Everything hot in a small vacuum furnace is built up from one base. Design that base, for 60 furnaces a year.

- Datum: the furnace axis. A water jacket of 81 mm bore surrounds it.
- Four M4 studs at a radius of 24 mm, at 45, 135, 225 and 315 degrees, carry it.
- At the same angles stand four upright tantalum strips, 0.5 mm thick, from 33 to 35.8 mm radius, to be held by it.
- A tantalum shield of 77 mm bore stands round it, and a tantalum tube of 14 mm in the middle, closed at its far end.
- A 1.5 mm thermocouple passes up the axis into that tube.
- Ceramic tubes of 4.5 mm pass at x = ±32, y = ±4 mm.
- It carries 17 N, centred 70 mm in front and tilted up to 40 degrees, at 800 °C in ultra-high vacuum. No trapped gas.

Strips, shield and tube are tantalum, so the plate is too, and they are welded to it: like metals weld well and grow together. It is flat, so a laser cuts the whole outline and no press tool is needed.

The disc is 76.8 mm across, which leaves 0.1 mm inside the shield for the weld. It is 2 mm thick. When tilted, one stud takes up to 19 N, 14 mm inside the rim: about 20 MPa over 20 mm of width.

Four notches, 2 mm wide, take the strips. That is as narrow as the laser cuts well in 2 mm sheet, so each notch is set to one side. The strip lies against one flank, and the rest of the notch vents the shield.

The centre hole is 3.2 mm. It clears the thermocouple and lets the closed tube pump out. Stud holes are 4.3 mm, and the ceramic tubes have 4.7 mm.

The model, in OpenSCAD:

```openscad
// Head plate.

$fn = 96;

SLIP = 0.1;  // play on the diameter of what slips together
CLEAR = 4.3;  // holes for studs
PORT_R = 32;
ROD_R = 24;
ROD_ANGLES = [45, 135, 225, 315];
PLATE_D = 76.8;
PLATE_T = 2;
SHEET = 0.5;
PROBE_HOLE = 3.2;
PIN_OFFSET = 4;
INSULATOR_D = 4.5;
RAIL_R = 33;

module notches(r, width, angles, shift) {
    for (a = angles)
        rotate(a)
            translate([r, shift - width / 2])
                square([PLATE_D - r, width]);
}

linear_extrude(PLATE_T)
    difference() {
        circle(d = PLATE_D, $fn = 288);

        // a rail lies on one flank; the rest vents
        notches(RAIL_R, PLATE_T, ROD_ANGLES, (PLATE_T - SHEET) / 2);

        circle(d = PROBE_HOLE);

        for (a = ROD_ANGLES)
            rotate(a)
                translate([ROD_R, 0])
                    circle(d = CLEAR);

        for (x = [PORT_R, -PORT_R], y = [PIN_OFFSET, -PIN_OFFSET])
            translate([x, y])
                circle(d = INSULATOR_D + 2 * SLIP);
    }
```
